Wanted: the first gear of a toy cart's drive, on the motor shaft. It turns a nylon spur gear on a cross shaft, one tooth per motor turn, and must not let that gear drive the motor backwards.

Measured down from the motor's front face: the plain ground shaft, 2 mm across, ends at 10.5 mm. A mounting plate lies from 0 to 3 mm, and this part must pass through its 6.5 mm hole. The cross shaft's axis is at 7 mm, and 7.5 mm to the side of the motor shaft. The cart's floor is at 13 mm.

The spur gear has 20 straight teeth, module 0.5, 20 degree pressure angle, 4 mm wide. Its teeth are 0.1 mm thinner than half the pitch, for backlash, and its 2 mm shaft turns in 2.2 mm holes.

The motor runs at 3,500 rpm free, and gives 0.48 N mm at its rated load, or 2.5 N mm stalled. It runs dry for about 20 hours in all. 20,000 a year.

One tooth per turn means a single-start worm. The gear's pitch diameter is 10 mm, so 7.5 mm between axes leaves 5 mm for the worm and 6 mm over its threads, which passes the 6.5 mm hole. The lead is 1.57 mm and its angle 5.7 degrees, so it holds against back-driving while friction stays above 0.1.

Acetal runs dry against nylon. It is moulded in a split cavity whose halves part along the axis, with a core pin for the bore. Beside the parting line a plain helix would leave each groove undercut by up to 0.04 mm, on one flank to one side of the line and on the other flank to the other side. So at the line the groove's own section, set 0.02 mm deeper, is also cut straight along the draw. This takes at most 0.05 mm off each flank, on its own side of the line, and the halves come away freely. Twice a turn the gear lags by up to that much, too little to see in the cart. Where a cut runs out the flank is steeper, so with little friction the gear may turn the worm back there, by about a twentieth of a turn, before it holds.

The worm is 8 mm long, from 3.5 to 11.5 mm below the motor face, so it covers the mesh on both sides. The bore is blind: the shaft's end meets a 1 mm floor and sets the height. Only the last 2.5 mm grips, at 1.94 mm. The rest is a 2.1 mm pilot that starts the shaft straight and leaves about 0.8 mm of wall under the threads. The grooves are 0.05 mm wider than half the lead, for backlash.

CAD program (build123d, mm):

```python
"""Worm."""

import functools
import math
from build123d import *

LEAD_IN = 0.3
SHAFT_BORE = 1.94
PILOT_BORE = 2.1
GEAR_MODULE, GEAR_ANGLE = 0.5, 20
WORM_PITCH_D, WORM_LENGTH, WORM_FLOOR, WORM_GRIP, WORM_ROOT_RADIUS = 5, 8, 1, 2.5, 0.15  # single start, right-handed
WORM_LEAD, WORM_BACKLASH = math.pi * GEAR_MODULE, 0.05  # with the spur gear's backlash and its shaft's play, the axes may stand 0.2 too near
RIB_DRAFT = 0.5
LOW = (Align.CENTER, Align.CENTER, Align.MIN)


def press_bore(bore, mouth, start, stop, end=None):
    """The shaft goes in at the mouth, by a lead-in and a pilot, and is gripped from start to stop. There the bore is blind, or runs on clear to its end."""
    grip, pilot, slope = bore / 2, PILOT_BORE / 2, math.tan(math.radians(RIB_DRAFT))
    wide = pilot + (start - mouth) * slope
    way_in = [(wide + LEAD_IN, mouth), (wide, mouth + LEAD_IN), (pilot, start - LEAD_IN)]
    way_out = [(0, stop)] if end is None else [(pilot, stop), (pilot + (end - stop) * slope, end), (0, end)]
    with BuildPart(mode=Mode.PRIVATE) as hole:
        with BuildSketch(Plane.XZ):
            Polygon((0, mouth), *way_in, (grip, start), (grip, stop), *way_out, align=None)
        revolve(axis=Axis.Z)
    return hole.part


@functools.cache
def make_worm():
    """Stands on its far end: z = 0 lies 11.5 below the motor's face, and z runs up toward the motor.
    On +x the middle of a groove lies at every whole lead above z = 0. Pressed on until the shaft's end meets the floor of its bore."""
    pitch, flank = WORM_PITCH_D / 2, math.tan(math.radians(GEAR_ANGLE))
    tip, root = pitch + GEAR_MODULE, pitch - 1.25 * GEAR_MODULE
    half = lambda r: WORM_LEAD / 4 + WORM_BACKLASH / 2 + (r - pitch) * flank
    with BuildPart() as groove:
        with BuildLine() as path:
            Helix(WORM_LEAD, WORM_LEAD, pitch)
        with BuildSketch(Plane.XZ) as section:
            Polygon((root, -half(root)), (tip + 0.2, -half(tip + 0.2)), (tip + 0.2, half(tip + 0.2)), (root, half(root)), align=None)
            fillet(section.vertices().group_by(Axis.X)[0], WORM_ROOT_RADIUS)
        sweep(path=path.line, is_frenet=True)
        for turn in (0.25, 0.75):  # the cavity parts in the plane x = 0: there the section, 0.02 deeper, also runs straight along the draw, and frees both flanks
            extrude(Pos(0, 0, turn * WORM_LEAD) * Rot(0, 0, 360 * turn) * Pos(-0.02, 0, 0) * section.sketch, amount=tip, both=True)
    with BuildPart() as worm:
        Cylinder(tip, WORM_LENGTH, align=LOW, rotation=(0, 0, 45))
        for k in range(-1, math.ceil(WORM_LENGTH / WORM_LEAD) + 1):
            with Locations((0, 0, k * WORM_LEAD)):
                add(groove.part, mode=Mode.SUBTRACT)
        add(press_bore(SHAFT_BORE, -WORM_LENGTH, -WORM_FLOOR - WORM_GRIP, -WORM_FLOOR), rotation=(180, 0, 0), mode=Mode.SUBTRACT)
    return worm.part


result = make_worm()
```
